Design the shaft that carries and drives one wheel of an off-road carrier; 200 are needed a year. Positions are from the bevel pinion's axis. Two 6205 bearings (25 × 52 × 15 mm) have their near faces 40 mm inboard and 56 mm outboard. A bevel wheel with a 25 mm bore and two opposite 8 mm keyways sits 13 to 37 mm inboard, with a 3 mm spacer behind it. A 25 mm seal runs at 72 to 79 mm outboard, with mud beyond it. The wheel hub has a 22 mm bore from 83 to 120 mm and a 10 mm cross pin at 111 mm; with the pin out it must turn freely, held by a 3 mm washer and an M10 lock nut 11.4 mm high. Peak torque is 72 N m, and a sideways skid bends the shaft with 131 N m at the outer bearing and 115 N m where the hub begins.

At the outer bearing the 131 N m of bending give 85 MPa on 25 mm; where the hub begins, 115 N m give 110 MPa on 22 mm. The cross pin presses on its hole with 6 × 72,000 / (10 × 22²) = 89 MPa. Turned 42CrMo4 stands all three, and it hardens where the seal's lip runs. Bearing and hub seats are ground.

A 30 mm collar from 13 mm inboard to 56 mm outboard gives the bevel wheel and the outer bearing their shoulders. Everything else slides on from the two ends. Two keyways 4 mm deep share the torque.

The 22 mm hub seat ends at 120.1 mm, so the washer tightens on the shaft and leaves the hub 0.1 mm of float. Beyond it a 16 mm M10 stub takes washer and nut. Its 8 mm thread relief is outside the bending path.

The part in OpenSCAD (millimetres):

```openscad
// Axle.

$fn = 96;
eps = 0.01;

SLIP = 0.04;
AXLE_D = 25;
AXLE_COLLAR = 30;
AXLE_END_D = 22;
AXLE_THREAD = 10;
BEARING_W = 15;
INNER_BEARING = 40;  // their near faces
OUTER_BEARING = 56;
END_FLOAT = 0.1;
HUB_FROM = 83;
HUB_TO = 120;
HUB_FLATS = 40;
HUB_SQUARE_TURN = 45;
AXLE_STUB = 16;
STUB_RELIEF = [2.5, 8];  // width, diameter
HUB_PIN_D = 10;
HUB_PIN_AT = 111;
GEAR_KEY = [8, 7, 22, 4, 3.3];  // width, height, length, depth in the shaft, depth in the gear
GEAR_KEY_TURNS = [0, 180];
GEAR_FRONT = 13;
GEAR_BACK = 37;
GEAR_KEY_AT = -(GEAR_FRONT + GEAR_BACK) / 2;

AXLE_FROM = -INNER_BEARING - BEARING_W;
STUB_FROM = HUB_TO + END_FLOAT;  // the washer seats on the axle and leaves the hub free
AXLE_TO = STUB_FROM + AXLE_STUB;

// The point at a distance from a towards b.
function toward(a, b, distance) = a + distance * (b - a) / norm(b - a);

function xy(corner) = [corner[0], corner[1]];

// The points of an outline whose corners are [u, v] or [u, v, chamfer].
function chamfered(corners) = let (n = len(corners)) [
    for (k = [0 : n - 1])
        let (corner = corners[k])
        each len(corner) == 2
            ? [corner]
            : [for (other = [corners[(k + n - 1) % n], corners[(k + 1) % n]])
                toward(xy(corner), xy(other), corner[2])]
];

// Revolves a half section of [r, z] or [r, z, chamfer] about z.
module turn(section) {
    rotate_extrude() polygon(chamfered(section));
}

// Closed keyways in a shaft along z, so many degrees round from its +x side.
module shaft_keyway(key, shaft_d, at, turns = [0]) {
    width = key[0];
    length = key[2];
    depth = key[3];
    for (angle = turns)
        rotate([0, 0, angle])
            translate([shaft_d / 2 - depth, 0, at])
                rotate([0, 90, 0])
                    linear_extrude(depth + eps)
                        hull()
                            for (side = [-1, 1])
                                translate([side * (length - width) / 2, 0])
                                    circle(d = width);
}

// The 25 k6 seats for the 6205 bearings and the hub's seat are ground.
seat = AXLE_D / 2;
end = (AXLE_END_D - SLIP) / 2;
axle_section = [
    [0, AXLE_FROM],
    [seat, AXLE_FROM, 1],
    [seat, -GEAR_FRONT],
    [AXLE_COLLAR / 2, -GEAR_FRONT, 0.3],
    [AXLE_COLLAR / 2, OUTER_BEARING, 0.3],
    [seat, OUTER_BEARING],
    [seat, HUB_FROM, 0.5],
    [end, HUB_FROM],
    [end, STUB_FROM, 1],
    [STUB_RELIEF[1] / 2, STUB_FROM],
    [STUB_RELIEF[1] / 2, STUB_FROM + STUB_RELIEF[0]],
    [AXLE_THREAD / 2, STUB_FROM + STUB_RELIEF[0]],
    [AXLE_THREAD / 2, AXLE_TO, 1],
    [0, AXLE_TO]
];

module axle() {
    difference() {
        turn(axle_section);
        shaft_keyway(GEAR_KEY, AXLE_D, GEAR_KEY_AT, GEAR_KEY_TURNS);
        translate([0, 0, HUB_PIN_AT])
            rotate([0, 0, HUB_SQUARE_TURN])
                rotate([0, 90, 0])
                    cylinder(d = HUB_PIN_D, h = HUB_FLATS, center = true);
    }
}

axle();
```
